- Hinge pin for the sprung heel jaw of a pedal.
- Datum: the pedal's middle plane, along the pin.
- Inboard arm, glass-filled nylon: inner face at 20.8 mm, M6 thread, and a 7.2 mm head seat at 25.9 mm. The arm's outside is at 26.8 mm.
- Outboard arm: inner face at 20.8 mm, blind 4.9 mm hole to 24.3 mm, then tapering.
- Between the arms: a sleeve with a 5 mm bore, 40.6 mm long. The jaw's lugs bear on it 18.5 mm each side.
- Load: up to 700 N across the pin, half at each lug; none along it.
- Fitted from the crank side, through parts that may be slightly out of line.
- Rain and salt; 100,000 a year.

Only the crank side is open, so the pin is a screw with a long plain shank. Its M6 thread holds in the inboard arm and its tip rests in the blind hole.

The shank is 4.8 mm, free in the 5 mm sleeve. With 350 N at a lug, 3.9 mm from the middle of the tip's support, bending is 350 x 3.9/10.9 = 126 MPa. Bolt steel 23MnB4, hardened to class 10.9, carries that easily.

The pin is cold headed with its socket, thread rolled, hardened and zinc plated. A point tapering to 2.6 mm finds the sleeve and the far hole. The head is 6.9 mm across and 1 mm high, so it lies almost flush in the arm, and it has a T15 socket.

Only about 4 mm of thread grips the plastic. I tighten it to 1 N m and secure it with thread locker.

The part in CadQuery (millimetres):

```python
"""Pivot pin."""

import math

import cadquery as cq

BAY_HALF = 20.7
PIN_HEAD_D, PIN_HEAD_T, PIN_HEAD_Y, STAR = 6.9, 1, -26.9, (3.35, 2.4, 2)  # T15 socket, ISO 10664: over and between the lobes
PIN_SEAT_Y = PIN_HEAD_Y + PIN_HEAD_T
PIN_D = 4.8
PIN_THREAD = 6
PIN_TIP_Y, PIN_POINT_L, PIN_POINT_D = 24, 0.9, 2.6  # its point finds the sleeve and the blind hole
LUG_Y = (16.5, 20.5)


def star(workplane, over, between):
    """A six-lobed socket."""
    def point(k):
        radius = (between, (over + between) / 2, over, (over + between) / 2)[k % 4] / 2
        angle = math.radians(15 * k)
        return radius * math.cos(angle), radius * math.sin(angle)

    sketch = workplane.moveTo(*point(1))
    for k in range(1, 24, 2):
        sketch = sketch.threePointArc(point(k + 1), point(k + 2))
    return sketch.close()


def pin_profile(thread_d=PIN_THREAD):
    head, tip = PIN_HEAD_D / 2, PIN_TIP_Y + PIN_POINT_L
    return [(0, PIN_HEAD_Y), (head - 0.3, PIN_HEAD_Y), (head, PIN_HEAD_Y + 0.3), (head, PIN_SEAT_Y), (thread_d / 2, PIN_SEAT_Y), (thread_d / 2, -BAY_HALF - 0.2),
            (PIN_D / 2, -LUG_Y[1] - 0.05), (PIN_D / 2, PIN_TIP_Y), (PIN_POINT_D / 2, tip), (0, tip)]


pin = cq.Workplane("XY").polyline(pin_profile()).close().revolve(360, (0, 0, 0), (0, 1, 0))
socket = star(cq.Workplane("XZ", origin=(0, PIN_HEAD_Y, 0)), *STAR[:2]).extrude(-STAR[2])

result = pin.cut(socket)
```
